- Top plate at the front of a washing drone's frame. With a plate 60 mm below, it joins two rails, a cross member and two arm blocks.
- Datum: aircraft's middle; x to either side, y forward. Every point occurs on both sides.
- Arm blocks: M6 at (200, 296) and (245, 238); 8 mm pins at (216, 275) and (228, 259).
- Rails: M5 at (187, 162) and (187, 202); 8 mm pins at (187, 142) and (187, 182).
- Cross member: M5 at (105, 252).
- Nose cover: M4 from above at (170, 302) and (163, 356); foam strip under it at y = 287.
- Antenna leads in 12 mm grommets at (168, 329).
- A screwdriver must reach screws below at (69, 296) and (155, 334).
- The tank passes behind, within x = 171 and y = 235, and rests on a 120 × 18 mm pad at y = 252.
- Each arm brings 389 N m at its block, lifting.
- Wet, outdoors. 300 a year.

The plate works as one flange of a deep beam. If it is 3 mm thick, the two plates' middles are 63 mm apart, so each arm puts 389 / 0.063 = 6.2 kN into it. Two pins share that: 3.1 kN on 8 × 3 mm is 129 MPa in bearing, which 6061-T6 stands.

A flat outline with many holes suits laser cutting. The pin holes are drilled in a jig, because they set the arms' position.

The outline follows the load. Two tongues reach back over the rails to y = 130, wide shoulders cover the arm blocks, and a bridge from y = 240 to 312 joins the sides ahead of the tank. Two ears run forward to 367 for the cover's screws.

The M4 points get 5.4 mm holes for clinch nuts, since the cover is screwed down from above. Two 34 mm windows take out weight, and 7 mm holes let the screwdriver through.

The part in CadQuery (millimetres):

```python
"""Front upper deck. Forward is -y here, and the underside is at z = 0."""

import math
import cadquery as cq

ROTOR_X, ROTOR_Y = 865, 760
ARM_ANGLE, ARM_LENGTH = 37.5, 765  # the length runs from the hinge's joint face to the rotor
CLEAR = {3: 3.4, 4: 4.5, 5: 5.5, 6: 6.6, 8: 9}  # clearance holes, ISO 273 medium
CLINCH_HOLE = {4: 5.4, 5: 6.4}  # for self-clinching nuts
SHEET = 3
DRIVER_HOLE = 7
RAIL_X = 195
RAIL_BOLTS = (162, 202)
RAIL_BOLT_X = RAIL_X - 8  # the bolts and pins stand to the inside, and leave a lane 17 wide for the arms' plugs
CROSS_Y = 252
CROSS_BOLT = 105
BLOCK_T = 20
BLOCK_W = 92
BLOCK_SCREW = 37
FRAME_PIN = (8, 16)
BLOCK_PIN = 10
RAIL_PINS = (142, 182)
DECK_INNER = [(125, 240), (176, 189), (176, 130), (210, 130), (210, 185)]  # x, and the distance from the middle along y
UPPER_DECK_EDGE = [(190, 313), (184, 345), (172, 367), (150, 367), (135, 312)]
DECK_WINDOW, DECK_WINDOW_D = (158, 262), 34  # lightening holes, one on each side
COVER_SCREWS, ANTENNA_AT = [(170, 302), (163, 356)], (168, 329)
ANTENNA_HOLE = 12
SEAT_DEPTH = 35
CHIN_SCREWS = [(s * x, y) for x, y in ((46, -385), (155, -334)) for s in (1, -1)]
HUB_BOARD_AT = (0, -296)
HUB_BOARD_HOLES = [(-69, 0), (69, 0)]


def cos(degrees):
    return math.cos(math.radians(degrees))


def sin(degrees):
    return math.sin(math.radians(degrees))


def both_sides(points):
    return [(side * x, y) for side in (1, -1) for x, y in points]


def corner_point(x, y):
    """A point of the rear right corner's frame, in the decks' plan."""
    c, s = cos(ARM_ANGLE), sin(ARM_ANGLE)
    return ROTOR_X + (x - ARM_LENGTH) * c + y * s, ROTOR_Y + (x - ARM_LENGTH) * s - y * c


BLOCK_SCREWS = [(-SEAT_DEPTH - BLOCK_T / 2, side * BLOCK_SCREW) for side in (1, -1)]
BLOCK_PINS = [(-SEAT_DEPTH - BLOCK_T / 2, side * BLOCK_PIN) for side in (1, -1)]
FRAME_BOLTS = both_sides([(RAIL_BOLT_X, y) for y in RAIL_BOLTS] + [(CROSS_BOLT, CROSS_Y)])
FRAME_PINS, RAIL_PIN_SPOTS = [corner_point(*p) for p in BLOCK_PINS], [(RAIL_BOLT_X, y) for y in RAIL_PINS]  # at the rear right corner


def drill(plate, d, spots):
    """Holes through the sheet."""
    return plate.pushPoints(spots).circle(d / 2).cutBlind(SHEET)


def deck(sy, edge):
    """A deck at the front (sy = -1) or rear end of the frame, with the holes for rails, cross member and corner blocks."""
    half = DECK_INNER + [corner_point(-SEAT_DEPTH - 1, side * BLOCK_W / 2) for side in (1, -1)] + edge
    points = [(x, sy * y) for x, y in half] + [(-x, sy * y) for x, y in half[::-1]]
    plate = cq.Workplane("XY").polyline(points).close().extrude(SHEET).edges("|Z").fillet(3)
    plate = drill(plate, CLEAR[5], [(x, sy * y) for x, y in FRAME_BOLTS])
    plate = drill(plate, FRAME_PIN[0], [(x, sy * y) for x, y in both_sides(FRAME_PINS + RAIL_PIN_SPOTS)])
    return drill(plate, CLEAR[6], [(x, sy * y) for x, y in both_sides([corner_point(*p) for p in BLOCK_SCREWS])])


def upper_deck(sy, below):
    """Its small holes lie under the cover, and let a driver reach the screws below."""
    plate = deck(sy, UPPER_DECK_EDGE)
    for d, spots in ((CLINCH_HOLE[4], COVER_SCREWS), (DECK_WINDOW_D, [DECK_WINDOW])):
        plate = drill(plate, d, [(x, sy * y) for x, y in both_sides(spots)])
    return drill(plate, DRIVER_HOLE, both_sides(below))


def moved(spots, by):
    return [(x + by[0], y + by[1]) for x, y in spots]


plate = upper_deck(-1, [moved(HUB_BOARD_HOLES, HUB_BOARD_AT)[1], CHIN_SCREWS[2]])
result = drill(plate, ANTENNA_HOLE, [(x, -y) for x, y in both_sides([ANTENNA_AT])])
```
